Between the upper pole of a thyristor capsule and its ceramic wall we need a gas-tight cover that also returns the gate current to the circuit board.

Datum: the ceramic's top end, a ring from radius 49 to 52.5 mm, at z = 0. The pole has an 84 mm shank under an 88 mm head, and settles up to 0.1 mm along its axis when clamped. The ceramic must not carry that load. Gate parts at 20 V lie below, 4.6 mm under the datum, out to radius 60 mm all round and further in eight places. Further out the cover rests on supports whose tops are 3.8 mm under the datum, from radius 63.5 to 72 mm. Sixteen M3 screws pass there at radius 68 mm, the first at 11.25°, evenly spaced. Alternate supports differ, so the cover's turn must be recognisable.

Volume is 5,000 a year.

The cover must seal, flex and conduct, so it is a pressing of 0.5 mm oxygen-free copper, brazed to pole and ceramic. Its 84.2 mm bore fits the shank, and the pole's head lands on the sheet.

A shallow bead at radius 46 mm lies in the free ring between pole and ceramic. It bends when the pole settles, so the ceramic carries little of the clamp force.

Outside the ceramic the sheet drops 3.8 mm in two steps of 1.9 mm, at radii 57 and 61.5 mm. Between the steps it passes 2.7 mm above the gate parts. The flat rim ends at 72 mm and has sixteen 3.4 mm holes, pierced after forming so that they stay on pitch.

Those holes look the same after a turn of one pitch. A notch 3 mm wide therefore marks the position. It runs from radius 56 to 65 mm, outside the seal.

The part in OpenSCAD (millimetres):

```openscad
// Cathode flange, drawn upside down: z points down to the board, z = 0 is the face
// under the pole's head, and the ceramic's top end (the brief's datum) is at z = 0.5.

$fn = 96;

HEIGHT = 26;
HEAD_H = 1.5;
POLE_D = 84;
PLAY = 0.1;
SHEET = 0.5;
BEND_R = 1.25;
FLANGE_IN_R = POLE_D / 2 + PLAY;
BEAD_R = 46;
BEAD_W = 2.8;
BEAD_DEPTH = 0.9;
STEP_RS = [57, 61.5];
STEP_W = 1.4;
NOTCH_W = 3;
NOTCH_R = 60.5;
NOTCH_L = 9;
RING_R = 72;
SCREWS = 16;
SCREW_R = 68;
SPACER_T = 1.2;
M3_CLEAR = 3.4;
BOARD_Z = 19;
RING_Z = BOARD_Z + SPACER_T + SHEET;
SCREW_START = 180 / SCREWS;

ROUND_FN = 180;  // facets around the flange
BEND_STEPS = 5;  // facets along each bend

// Middle of the flange's sheet: a bead that flexes, and two steps down to the board.
function flange_line(inner_r, outer_r) =
    let (
        z = SHEET / 2,
        count = len(STEP_RS),
        step = (HEIGHT - HEAD_H - RING_Z) / count
    )
    [
        [inner_r, z],
        [BEAD_R - BEAD_W / 2, z],
        [BEAD_R, z + BEAD_DEPTH],
        [BEAD_R + BEAD_W / 2, z],
        for (i = [0 : count - 1], side = [0, 1])
            [STEP_RS[i] + (side - 0.5) * STEP_W, z + (i + side) * step],
        [outer_r, z + count * step]
    ];

function heading(a, b) = atan2(b[1] - a[1], b[0] - a[0]);
function normal(angle) = [-sin(angle), cos(angle)];

// The line with its corners rounded to BEND_R, moved sideways by d.
function bent(line, d) =
    let (last = len(line) - 1)
    [
        line[0] + d * normal(heading(line[0], line[1])),
        for (i = [1 : last - 1])
            let (
                from = heading(line[i - 1], line[i]),
                to = heading(line[i], line[i + 1]),
                r = sign(to - from) * BEND_R,
                centre = line[i] + r / cos((to - from) / 2) * normal((from + to) / 2)
            )
            for (k = [0 : BEND_STEPS])
                centre + (d - r) * normal(from + (to - from) * k / BEND_STEPS),
        line[last] + d * normal(heading(line[last - 1], line[last]))
    ];

function reversed(points) = [for (i = [len(points) - 1 : -1 : 0]) points[i]];

// A round pressing of even thickness about its middle line.
module pressed(line, thickness) {
    rotate_extrude($fn = ROUND_FN)
        polygon(concat(
            bent(line, -thickness / 2),
            reversed(bent(line, thickness / 2))
        ));
}

difference() {
    pressed(flange_line(FLANGE_IN_R, RING_R), SHEET);

    for (i = [0 : SCREWS - 1])
        rotate([0, 0, SCREW_START + i * 360 / SCREWS])
            translate([SCREW_R, 0, 0])
                cylinder(h = HEIGHT, d = M3_CLEAR, center = true);

    // index notch
    translate([0, -NOTCH_R, 0])
        cube([NOTCH_W, NOTCH_L, HEIGHT], center = true);
}
```
